Four posts of a robot's cabinet frame stand on a steel deck, but none stands over its screw. Design the piece that joins post and screw; we need 800 a year.

Take the screw's axis as datum, x outboard. The screw is M8 with a 13 mm head, driven from above. The post is 20 mm square steel tube with a 1.5 mm wall, centred at x 22.8, and the frame is one welded structure. The cabinet's skin is at x 36.8, and a plastic tray's rim at x -14. Just inside the skin the deck's edge is turned up: its inner face is at x 34.8, and its bend, of 2 mm inside radius, begins at x 32.8. To one side, a strap's foot begins 24 mm from the screw.

A push on the robot's head that is hard enough to tip it lifts or presses each post with about 200 N. Disinfectant may drip here.

A flat plate is enough, as screw and post stand only 22.8 mm apart. It is S235, like any plain welded frame, laser cut and powder coated together with the frame.

The worst case is a post that is pulled up while the screw holds the plate down. At the screw that is 200 x 22.8 = 4.6 N m. The plate is 30 mm wide there, less the 9 mm hole, and 4 mm thick, so the stress is 4,600 / 56 = 82 MPa, about a third of the yield.

The 30 mm width also leaves 5 mm on each side of the post for a weld fillet. Outboard the plate ends flush with the post, 4 mm inside the skin and 2 mm inside the deck's turned-up edge, but right where that edge's bend begins. A square lower edge has no play there, while the 9 mm hole lets the plate shift by 0.5 mm and ride up the bend. So the lower outboard edge has a 1 mm chamfer, ground on after laser cutting, which leaves 0.5 mm of play even then. Inboard it runs 12 mm past the screw, which gives it a toe to lever on and stays 2 mm off the tray. The screw's head clears the post by 6.3 mm.

The part in CadQuery (millimetres):

```python
"""Frame foot. About its screw; the post stands toward +x."""

import cadquery as cq

WIDTH = 420
SKIN = 1.2
TAB = 4
SIDE_X = WIDTH / 2
BASE_POST_X = 172
TUBE = 20
FRAME_X = SIDE_X - SKIN - TAB - TUBE / 2
CLEAR = {3: 3.4, 4: 4.5, 5: 5.5, 6: 6.6, 8: 9}
BEND_CHAMFER = 1  # keeps the lower outboard edge off the deck's bend

reach = FRAME_X - BASE_POST_X + TUBE / 2

foot = (
    cq.Workplane("XY")
    .box(reach + 12, 30, TAB, centered=(True, True, False))
    .translate(((reach - 12) / 2, 0, 0))
    .edges("|Z")
    .fillet(2)
    .faces(">Z")
    .workplane(origin=(0, 0, 0))
    .hole(CLEAR[8])
)

wedge = (  # runs past the plate's faces, for a clean cut
    cq.Workplane("XZ")
    .polyline(
        [
            (reach - 2 * BEND_CHAMFER, -BEND_CHAMFER),
            (reach + BEND_CHAMFER, -BEND_CHAMFER),
            (reach + BEND_CHAMFER, 2 * BEND_CHAMFER),
        ]
    )
    .close()
    .extrude(20, both=True)
)

result = foot.cut(wedge)
```
